One piece must take a servo's final drive and carry the steering arm outside the housing, at 1.46 N m and 73 N of side load, in splashes; 30,000 are made a year. Heights run from the underside of the lower bearing (6 × 10 × 3 mm, inner ring on a fixed post): a 13-tooth pinion of module 0.4, 20°, shift +0.3, stands 10.8 mm away from 2.2 to 6.9 mm; a wheel leaves 3.5 mm of radius from 6.9 to 9.1 mm; the upper bearing, 6 mm bore, spans 9.5 to 12.5 mm, with a 6 × 1 mm O-ring above it up to 13.7 mm. The arm has the standard 25-tooth, 5.94 mm spline from 14.2 to 18.2 mm and an M3 screw, a sensor shaft, 3 mm with flats 2.4 mm apart and a sprung slit, rises to 7.1 mm, and a 2 mm stop pin must stand on the gear at 6.05 mm radius.

Teeth, journal and spline in one piece leave no joint to slip, so the gear is turned from 16MnCr5, hobbed, broached, case-hardened at the teeth, ground and nickel plated against splashes.

The 10.8 mm centres give 41 teeth, 4 mm wide. The lower bearing presses into a 9.99 mm seat in the hub below them, and a relief above it clears the inner ring. The neck is 6.6 mm, inside the wheel's limit, and its step rests on the upper bearing. The 5.99 mm journal runs on as the O-ring's land.

A 5.2 mm groove below the spline takes the broach's run-out. It is the thinnest shaft section; with the M3 hole inside it, torsion is about 60 MPa.

The sensor's socket is 2.32 mm across its flats, so the slit shaft is gripped without play. Its pilot hole stops 2.1 mm short of the screw hole, so no water can pass through the shaft.

The part in build123d (millimetres):

```python
"""Output gear. From the hub's underside up; the stop pin's hole lies on +x."""

from collections import namedtuple
from math import acos, cos, pi, radians, sin, tan
from build123d import *

lead_in = 0.3
Gear = namedtuple("Gear", "module teeth shift backlash", defaults=(0.015,))
pressure_angle = 20
output_gear = Gear(0.4, 41, -0.3)


def tip_d(gear):
    return gear.module * (gear.teeth + 2 + 2 * gear.shift)


def root_d(gear):
    return tip_d(gear) - 4.5 * gear.module


pinion_1_l = 4
pinion_3_l = 7.2
output_b = 4
bush_l = 2
end_play = 0.1  # at each thrust face; with all of it taken up, gears that overlap stay 0.3 apart
deck_t = 1.4
pinion_1_z = bush_l - deck_t + end_play
pinion_3_z = pinion_1_z + pinion_1_l + end_play
cover_bush_z = pinion_3_z + pinion_3_l + end_play
output_z = 2.6
Bearing = namedtuple("Bearing", "bore d b inner_d shield_d")
bearing = Bearing(6, 10, 3, 7, 7.3)
upper_bearing_z = cover_bush_z
lower_seat_d = bearing.d - 0.01
journal_d = bearing.bore - 0.01
output_l, hub_d, hub_h = 18.2, 12.2, 2.3  # the hub carries the lower bearing below the teeth
gear_top = hub_h + output_b
spline_teeth, spline_d, spline_root_d, spline_l, spline_chamfer = 25, 5.94, 5.3, 4, 0.45  # standard 25T servo spline
chip_groove_d, chip_groove_w = 5.2, 0.5  # the broach runs out into it
neck_d, neck_l, neck_r = 6.6, upper_bearing_z - output_z, 0.5
arm_screw_d, arm_pitch, arm_thread_l, arm_hole_l, arm_mouth_d = 3, 0.5, 5, 6.2, 3.2  # M3 for the arm's screw
relief_d, relief_h = 8.5, 1.2  # clears the lower bearing's inner ring
socket_w, socket_l, socket_h, socket_mouth_d = 2.32, 3.05, 3.2, 3.6  # grips the potentiometer's slit flats without play
socket_pilot_d, socket_pilot_h = 2.3, 5.7  # the pilot goes on, with room for twice the broach's chips
stop_pin_d = 2
stop_pin_r = 6.05
stop_hole_h = 2.4
UP = (Align.CENTER, Align.CENTER, Align.MIN)
DOWN = (Align.CENTER, Align.CENTER, Align.MAX)


def polar(r, angle):
    return r * cos(angle), r * sin(angle)


def half_tooth(gear, r):
    """Half the angle that an involute tooth takes up at radius r."""
    alpha, pitch_r = radians(pressure_angle), gear.module * gear.teeth / 2
    thickness = gear.module * (pi / 2 + 2 * gear.shift * tan(alpha)) - gear.backlash
    here = acos(min(1, pitch_r * cos(alpha) / r))
    return thickness / (2 * pitch_r) + tan(alpha) - alpha - tan(here) + here


def toothed(gear, z=0, tip=None, root=None):
    """The outline of a gear, with a tooth on +x."""
    tip_r, root_r = (tip or tip_d(gear)) / 2, (root or root_d(gear)) / 2
    base_r = gear.module * gear.teeth / 2 * cos(radians(pressure_angle))
    foot_r = base_r if base_r > root_r + 0.03 else root_r
    radii, pitch = (foot_r, (foot_r + tip_r) / 2, tip_r), 2 * pi / gear.teeth
    foot = half_tooth(gear, foot_r)
    edges = []
    for k in range(gear.teeth):
        rise, fall = ([polar(r, k * pitch + side * half_tooth(gear, r)) for r in radii] for side in (-1, 1))
        crest = (rise[2], polar(tip_r, k * pitch), fall[2])
        floor = [polar(root_r, k * pitch + a) for a in (foot, pitch / 2, pitch - foot)]
        edges += [Edge.make_three_point_arc(*arc) for arc in (rise, crest, fall, floor)]
        if foot_r > root_r:
            edges += [Edge.make_line(polar(root_r, k * pitch - foot), rise[0]), Edge.make_line(floor[0], fall[0])]
    with BuildSketch(Plane.XY.offset(z)) as outline:
        make_face(edges)
    return outline.sketch


def spline_section(z=0):
    """Straight-sided teeth with narrow lands at tip and root."""
    pitch = 2 * pi / spline_teeth
    tooth = ((spline_root_d, -0.42), (spline_d, -0.08), (spline_d, 0.08), (spline_root_d, 0.42))
    with BuildSketch(Plane.XY.offset(z)) as section:
        Polygon(*[polar(d / 2, (k + share) * pitch) for k in range(spline_teeth) for d, share in tooth], align=None)
    return section.sketch


def socket_section(z=0):
    with BuildSketch(Plane.XY.offset(z)) as section:
        Circle(socket_l / 2)
        Rectangle(socket_l, socket_w, mode=Mode.INTERSECT)
    return section.sketch


def half_section(*points):
    """(radius, height) points of a turned piece."""
    with BuildSketch(Plane.XZ) as section:
        Polygon(*points, align=None)
    return section.sketch


def countersink(d, z):
    """The cone of a 90 degree lead-in, d across at the level z."""
    return half_section((0, z - d / 2), (d / 2, z), (0, z))


journal_r, spline_r, foot = journal_d / 2, spline_d / 2, output_l - spline_l
seat_r, floor = lower_seat_d / 2, bearing.b + relief_h
with BuildPart() as gear:
    extrude(spline_section(foot), amount=spline_l)
    revolve(half_section((0, 0), (spline_r + 1, 0), (spline_r + 1, output_l - spline_chamfer - 1),
                         (spline_r - spline_chamfer, output_l), (0, output_l)), Axis.Z, mode=Mode.INTERSECT)
    land = foot - chip_groove_w  # the bearing's journal goes on as the seal's land
    revolve(half_section((0, gear_top), (neck_d / 2, gear_top), (neck_d / 2, neck_l), (journal_r, neck_l), (journal_r, land),
                         (chip_groove_d / 2, land), (chip_groove_d / 2, foot), (0, foot)), Axis.Z)
    extrude(toothed(output_gear, hub_h), amount=output_b)
    fillet([e for e in gear.edges().filter_by(GeomType.CIRCLE) if abs(e.radius - neck_d / 2) < 0.01 and e.arc_center.Z < neck_l - 1], neck_r)
    Cylinder(hub_d / 2, hub_h, align=UP)
    revolve(half_section((0, 0), (seat_r + lead_in, 0), (seat_r, lead_in), (seat_r, bearing.b),
                         (relief_d / 2, bearing.b), (relief_d / 2, floor), (0, floor)), Axis.Z, mode=Mode.SUBTRACT)
    with Locations((0, 0, floor)):
        Cylinder(socket_pilot_d / 2, socket_pilot_h, align=UP, mode=Mode.SUBTRACT)
        Cone(socket_mouth_d / 2, 0, socket_mouth_d / 2, align=UP, mode=Mode.SUBTRACT)
    extrude(socket_section(floor), amount=socket_h, mode=Mode.SUBTRACT)
    with Locations((0, 0, output_l)):
        Cylinder(arm_screw_d / 2, arm_thread_l, align=DOWN, mode=Mode.SUBTRACT)
        Cylinder((arm_screw_d - arm_pitch) / 2, arm_hole_l, align=DOWN, mode=Mode.SUBTRACT)
    revolve(countersink(arm_mouth_d, output_l), Axis.Z, mode=Mode.SUBTRACT)
    with Locations((stop_pin_r, 0, gear_top)):
        Cylinder(stop_pin_d / 2, stop_hole_h, align=DOWN, mode=Mode.SUBTRACT)

result = gear.part
```
